A toy robot's door-arm hangs on two parallel links a side. This is the rear one; left and right sides are mirrored, so 600,000 a year are needed. Datum in mm, arm open: the shoulder axis, x outward, y rearward, z from the link's middle plane.

The shoulder is a fixed post, 3.95 across. The wrist is at (29.6, 4.7), in a bracket with a window 4.2 high and slots 2.2 wide, which reach 3.5 above and below the middle plane. A shelf lies at z -2.1.

The link swings 60 degrees rearward to shut. It must then rest on a stop 7 to 8.8 from the shoulder, whose face runs at 106.6 degrees from x, 1.5 beyond a line through the axis. Also when shut, the centre line of the front link, 3 wide, comes within 1.2 of the straight line between shoulder and wrist, 14 along it. A child may push the wrist up or down with 5 N.

A straight link would run into the front link when shut: their centre lines would be 1.2 mm apart, and each is 3 mm wide. So this one bows rearward. Its first leg leaves the shoulder at 46.6 degrees, which after the 60 degree swing lays its flank flat on the stop.

It is moulded in ABS and is the same above and below its middle plane. Turned over, it serves the other side, so one tool makes all 600,000.

The body is 3.8 mm high, which leaves 0.2 over the shelf and in the window. A low rib on each flank brings the width from 2.5 to 3 mm. With 5 N at the wrist, the first leg is bent and, because of the bow, also twisted: the wrist lies 20.6 mm beyond the shoulder eye along that leg, and 18.3 mm to its side. It bends to 103 / 6.1 = 17 MPa and twists to 92 / 5.5 = 17 MPa, where 5.5 is 0.231 x 3.8 x 2.5², without the ribs. Together that is at most √(17² + 3 x 17²) = 34 MPa, about three quarters of ABS's yield, so it holds.

The shoulder hole is 4.2 mm with a 1.1 mm wall round it. At the wrist, 2 mm studs stand out 1.4 mm on both faces and serve as the hinge pin.

The part in OpenSCAD (millimetres):

```openscad
// Rear link.

$fn = 96;

PLAY = 0.2;
LEAD_IN = 0.3;
BOSS_D = 4.0;
PIN_CHAMFER = 0.3;
LINK_LENGTH = 30;
LINK_OPEN = 9;
REACH = LINK_LENGTH * [cos(LINK_OPEN), sin(LINK_OPEN)];
LINK_H = 3.8;
LINK_W = 3.0;
LINK_BEND_R = 3;
LINK_FLANK = 0.25;
LINK_RIB_H = 1.4;
REAR_LINK_PATH = [[0, 0], [7, 7.4], [15, 9.4], REACH];
STUD_D = 2.0;
STUD_H = 1.4;
WRIST_R = 2.2;
LINK_EYE_WALL = 1.1;
SIDES = [1, -1];

hole = BOSS_D + PLAY;
eps = 0.01;

function unit(v) = v / norm(v);
function normal(a, b) = let (w = unit(b - a)) [-w.y, w.x];
function reversed(points) = [for (i = [len(points) - 1 : -1 : 0]) points[i]];

// A path moved sideways, with mitred corners.
function beside(path, distance) =
    let (last = len(path) - 1)
    [for (i = [0 : last])
        let (
            a = normal(path[max(i - 1, 0)], path[max(i, 1)]),
            b = normal(path[min(i, last - 1)], path[min(i + 1, last)])
        )
        path[i] + (a + b) * distance / (1 + a * b)];

// The arc that rounds the corner p between a and b.
function corner(a, p, b, r, steps = 16) =
    let (
        u = unit(a - p),
        v = unit(b - p),
        half = acos(u * v) / 2,
        centre = p + unit(u + v) * r / sin(half),
        from = p + u * r / tan(half) - centre,
        start = atan2(from.y, from.x),
        sweep = -sign(cross(u, v)) * (180 - 2 * half)
    )
    [for (i = [0 : steps])
        let (angle = start + sweep * i / steps)
        centre + r * [cos(angle), sin(angle)]];

// A path with its bends rounded and its ends kept.
function bent(path, r) =
    let (last = len(path) - 1)
    concat(
        [path[0]],
        [for (i = [1 : last - 1]) each corner(path[i - 1], path[i], path[i + 1], r)],
        [path[last]]
    );

// The outline of a band along a path.
module stroke(path, width) {
    polygon(concat(
        bent(beside(path, width / 2), LINK_BEND_R),
        reversed(bent(beside(path, -width / 2), LINK_BEND_R))
    ));
}

// A straight hole with a lead-in at each mouth.
module bore(d, height) {
    cylinder(d = d, h = height + 2 * eps, center = true);
    for (way = SIDES)
        rotate([way > 0 ? 0 : 180, 0, 0])
            translate([0, 0, height / 2 - LEAD_IN])
                cylinder(r1 = d / 2, r2 = d / 2 + LEAD_IN + eps, h = LEAD_IN + eps);
}

module stud(d, height) {
    hull() {
        cylinder(d = d, h = height - 2 * PIN_CHAMFER, center = true);
        cylinder(d = d - 2 * PIN_CHAMFER, h = height, center = true);
    }
}

difference() {
    union() {
        linear_extrude(LINK_H, center = true) {
            stroke(REAR_LINK_PATH, LINK_W - 2 * LINK_FLANK);
            circle(hole / 2 + LINK_EYE_WALL);
            translate(REACH) circle(WRIST_R);
        }
        linear_extrude(LINK_RIB_H, center = true)
            stroke(REAR_LINK_PATH, LINK_W);
        translate(REACH) stud(STUD_D, LINK_H + 2 * STUD_H);
    }
    bore(hole, LINK_H);
}
```
